Design the contact under a small robot through which its dock charges it. Datum: the contact's centre on the underside, y rearward, z up.
- A sprung dock pin touches it from below, up to 8 mm off centre in x and in y.
- It carries 0.6 A at 19 V.
- It mounts on an ABS floor 2 mm thick with two slots, each 8.2 mm in x and 1.2 mm in y, centred at y ±10.5.
- A lead is soldered on inside after mounting. The heat must not soften the floor.
- No separate fasteners.
- It meets damp floors, dust and thousands of dockings.
- Quantity: 100,000 a year.

A pin 8 mm off both ways needs a field of 16 mm plus a margin, so the plate is 22 mm square with 4 mm corners. At 100,000 a year a progressive die pays. DC01 strip, 0.5 mm thick, is cheap and folds without cracking; nickel plating guards it against rust and takes solder.

Two tabs, 8 mm wide, rise from opposite edges, pass through the slots and are folded outward over the floor. Each lies on it for 3 mm. That is the whole fastening. Notches of 0.6 mm beside the tabs keep the bends from tearing into the plate.

The solder joint has to stay away from the ABS. The front tab is therefore forked by a 1 mm slit: 4.2 mm of it folds down, and a lug 2.8 mm wide stays upright. Its 1.2 mm eye sits 4.9 mm above the floor.

CAD program (build123d, mm):

```python
"""Charging plate. Its two tabs pass through the floor and are folded down inside; a lug of the front one stays upright, so that the lead is soldered 5 clear of the plastic."""

from math import pi
from build123d import *

WALL = 2.0
DRAFT, SHALLOW = 0.5, 25.0  # shallow walls take twice the draft
PLATE = 22.0
PLATE_T = 0.5
PLATE_TAB = 8.0
CUT = Mode.SUBTRACT


def discs(points, d):
    with BuildSketch() as s:
        with Locations(*points):
            Circle(d / 2)
    return s.sketch


def disc(d, x=0.0, y=0.0):
    return discs([(x, y)], d)


def oblong(x0, x1, y0, y1, r=0.0):
    with BuildSketch() as s:
        with Locations(((x0 + x1) / 2, (y0 + y1) / 2)):
            RectangleRounded(x1 - x0, y1 - y0, r) if r else Rectangle(x1 - x0, y1 - y0)
    return s.sketch


def taper(sketch, z0, z1, mode=Mode.ADD, angle=None, on=Plane.XY):
    """Extrudes with draft: true size at z0 and narrower at z1, or wider if the angle is negative."""
    if angle is None:
        angle = DRAFT if abs(z1 - z0) > SHALLOW else 2 * DRAFT
    prisms = []
    for face in sketch.faces():
        prism = Solid.extrude(face.moved(Pos(0, 0, z0)), (0, 0, z1 - z0))
        if angle:
            sides = [f for f in prism.faces() if abs(f.normal_at().Z) < 1e-6]
            prism = prism.draft(sides, Plane((0, 0, z0), z_dir=(0, 0, z1 - z0)), angle)
        prisms.append(prism.moved(on.location if isinstance(on, Plane) else on))
    add(prisms, mode=mode)


def straight(sketch, z0, z1, mode=Mode.ADD, on=Plane.XY):
    taper(sketch, z0, z1, mode, 0, on)


def plate_outline(by=0.0):
    half = PLATE / 2 + by
    return oblong(-half, half, -half, half, PLATE_CORNER + by)


PLATE_CORNER, PLATE_BEND = 4.0, 0.5
PLATE_FOLD = 3.0  # of each tab lies on the floor
PLATE_RELIEF = 0.6  # notches beside the bends
SOLDER_LUG, SOLDER_EYE, FORK, FORK_Z = (2.8, 9.0), 1.2, 1.0, 2.0  # the lug's width and height, and the slit beside it
SOLDER_AT = (PLATE_TAB / 2 - SOLDER_LUG[0] / 2, SOLDER_LUG[1] - 1.6)
folded = True

y, t, r, side = PLATE / 2 - PLATE_T / 2, PLATE_T, PLATE_BEND + PLATE_T / 2, PLATE_TAB / 2
top, (lug_w, lug_top) = WALL + t + t / 2, SOLDER_LUG
with BuildPart() as plate:
    straight(plate_outline(), 0, t)
    for s in (1, -1):
        straight(oblong(-side - PLATE_RELIEF, side + PLATE_RELIEF, s * y - 1.2, s * y + 1.2), 0, t, CUT)
        ends = [(s * y, top), (s * (y + r + PLATE_FOLD), top)] if folded else [(s * y, top - r + pi * r / 2 + PLATE_FOLD)]
        with BuildSketch(Plane.YZ):
            with BuildLine():
                FilletPolyline((s * (y - 2), t / 2), (s * y, t / 2), *ends, radius=r)
            trace(line_width=t)
        extrude(amount=side, both=True)
    straight(oblong(side - lug_w - FORK, side + 1, -PLATE, 0), FORK_Z, lug_top, CUT)
    straight(oblong(side - lug_w, side, FORK_Z, lug_top) - disc(SOLDER_EYE, *SOLDER_AT), y - t / 2, y + t / 2, on=Plane.XZ)

result = plate.part
```
